- Fixes a drone's landing strut under its body plate.
- Datum: the point where the strut's axis meets the plate's underside; x outward, y fore and aft.
- The strut is a 16 mm tube leaning outward 20 degrees. Its top end stops 9 mm down the axis. A 2 mm pin crosses it 17 mm down, in the plane of the lean.
- Four M3 screws come through the plate at x = -5.5 and 3.5, y = ±15, reaching up to 5.5 mm below it.
- From x = 11 outward, the shell's edge hangs 2.5 mm below the plate.
- In a hard landing the skid, 205 mm down the axis, is pushed up with 300 N. That makes 21 N m at the plate.
- The strut must be replaceable and free of rattle.
- 400 a year.

The strut needs a long, tight seat and the plate a wide foot, at 20 degrees to each other. I mill both from one piece of 6061, which avoids a joint where the moment is greatest.

The seat is 16.05 mm across and grips 22 mm of tube inside a 20 mm boss. A slit closed by a screw through an 8 mm lug takes out the play. I put it on the fore-and-aft side, at the neutral axis of the landing bending, and it stops short of the seat's end, so a whole ring remains above. The pin hole then fixes the strut's angle and depth.

The foot is 38 mm wide, with threads 6.5 mm deep square to the plate. Only the one at x = 3.5 on the side away from the lug is shorter: it comes out of the foot's sloping underside after 5.6 mm on its axis, about the screw's full reach. Its outer edge steps down to 4.5 mm below the plate, which leaves 2 mm under the shell's edge.

CAD program (CadQuery, mm):

```python
"""Leg socket. The origin is the brief's datum, but z runs up the strut's axis; LEG_FACE is the plate's underside, with the brief's x and y."""

import math
import cadquery as cq


def sin(degrees):
    return math.sin(math.radians(degrees))


def cos(degrees):
    return math.cos(math.radians(degrees))


M25_CLEAR = 2.9
TUBE_D = 16
SEAT_PLAY = 0.05
LEAD_IN = 0.4
CORNER_R = 3.2  # inside corners, for a 6 mm cutter
SLIT, LUG_W = 1, 8
LEG_ANGLE = 20
SPRING_PIN_D = 2
STRUT_PIN_AT = 8
LEG_BOSS_D, LEG_SEAT_Z, LEG_MOUTH_Z, LEG_FLANGE_Z = 20, -9, -31, -6.5
LEG_FLANGE_X, LEG_FLANGE_W, LEG_STEP_X, LEG_STEP_Z = (-11, 10.5), 38, 8, -4.5
LEG_LUG_Y, LEG_PINCH_Y, LEG_PINCH_Z, LEG_SAW_D, LEG_SAW_END = 17, 13.6, -26, 32, (23, -23)
LEG_ROWS, LEG_ROW_Y = (-5.5, 3.5), 15  # in the face that meets the plate
LEG_SCREWS = [(x, y) for x in LEG_ROWS for y in (-LEG_ROW_Y, LEG_ROW_Y)]
LEG_THREAD_L, LEG_HOLE_L = 6.5, (11, 8)
LEG_FACE = cq.Plane((0, 0, 0), (cos(LEG_ANGLE), 0, -sin(LEG_ANGLE)), (sin(LEG_ANGLE), 0, cos(LEG_ANGLE)))


def inside_corners(edge):
    """Whether an upright edge lies where a lug meets a boss."""
    c = edge.Center()
    return abs(math.hypot(c.x, c.y) - LEG_BOSS_D / 2) < 1e-4 and abs(abs(c.x) - LUG_W / 2) < 1e-4


def tube_seat(mouth, diameter, depth):
    """The bore for a tube, with its lead-in, up from the mouth."""
    r = (diameter + SEAT_PLAY) / 2
    return (
        cq.Workplane("XZ", origin=(0, 0, mouth))
        .polyline([(0, 0), (r + LEAD_IN, 0), (r, LEAD_IN), (r, depth), (0, depth)])
        .close()
        .revolve(360, (0, 0, 0), (0, 1, 0))
    )


def pinch_hole(y, z):
    """The M2.5 screw's hole across a slit lug: clear on the +x side, tapped on the other."""
    plane = cq.Workplane("YZ", origin=(0, y, z))
    return plane.circle(M25_CLEAR / 2).extrude(LUG_W).union(
        cq.Workplane("YZ", origin=(0, y, z)).circle(2.5 / 2).extrude(-LUG_W)
    )


def pin_hole(z):
    """For a spring pin along x."""
    return cq.Workplane("YZ", origin=(0, 0, z)).circle(SPRING_PIN_D / 2).extrude(TUBE_D, both=True)


boss_h = LEG_FLANGE_Z - LEG_MOUTH_Z
lug = cq.Workplane("XY", origin=(0, 0, LEG_MOUTH_Z)).box(LUG_W, LEG_LUG_Y, boss_h, centered=(True, False, False))
socket = (
    cq.Workplane("XY", origin=(0, 0, LEG_MOUTH_Z))
    .circle(LEG_BOSS_D / 2)
    .extrude(boss_h)
    .union(lug)
    .edges("|Z")
    .filter(inside_corners)
    .fillet(CORNER_R)
)
flange = cq.Workplane("XY", origin=(LEG_FLANGE_X[0], 0, LEG_FLANGE_Z)).box(
    LEG_FLANGE_X[1] - LEG_FLANGE_X[0], LEG_FLANGE_W, 20, centered=(False, True, False)
)
socket = socket.union(flange)
socket = socket.cut(cq.Workplane(LEG_FACE).rect(100, 100).extrude(50))

step = (
    cq.Workplane(LEG_FACE)
    .box(10, 2 * LEG_FLANGE_W, 10, centered=(False, True, False), combine=False)
    .translate(LEG_FACE.toWorldCoords((LEG_STEP_X, 0, LEG_STEP_Z)))
)
socket = socket.cut(step)  # clears the shell's edge

socket = socket.copyWorkplane(cq.Workplane(LEG_FACE)).pushPoints(LEG_SCREWS).hole(3, LEG_THREAD_L)  # M3
for x, depth in zip(LEG_ROWS, LEG_HOLE_L):
    socket = (
        socket.copyWorkplane(cq.Workplane(LEG_FACE))
        .pushPoints([(x, -LEG_ROW_Y), (x, LEG_ROW_Y)])
        .hole(2.5, depth)
    )

socket = socket.cut(tube_seat(LEG_MOUTH_Z, TUBE_D, LEG_SEAT_Z - LEG_MOUTH_Z))
saw = (
    cq.Workplane("YZ")
    .center(LEG_SAW_END[0], LEG_MOUTH_Z)
    .slot2D(2 * (LEG_SAW_END[1] - LEG_MOUTH_Z) + LEG_SAW_D, LEG_SAW_D, 90)
    .extrude(SLIT / 2, both=True)
)
socket = socket.cut(saw)
socket = socket.cut(pinch_hole(LEG_PINCH_Y, LEG_PINCH_Z))
socket = socket.cut(pin_hole(LEG_SEAT_Z - STRUT_PIN_AT))

result = socket
```
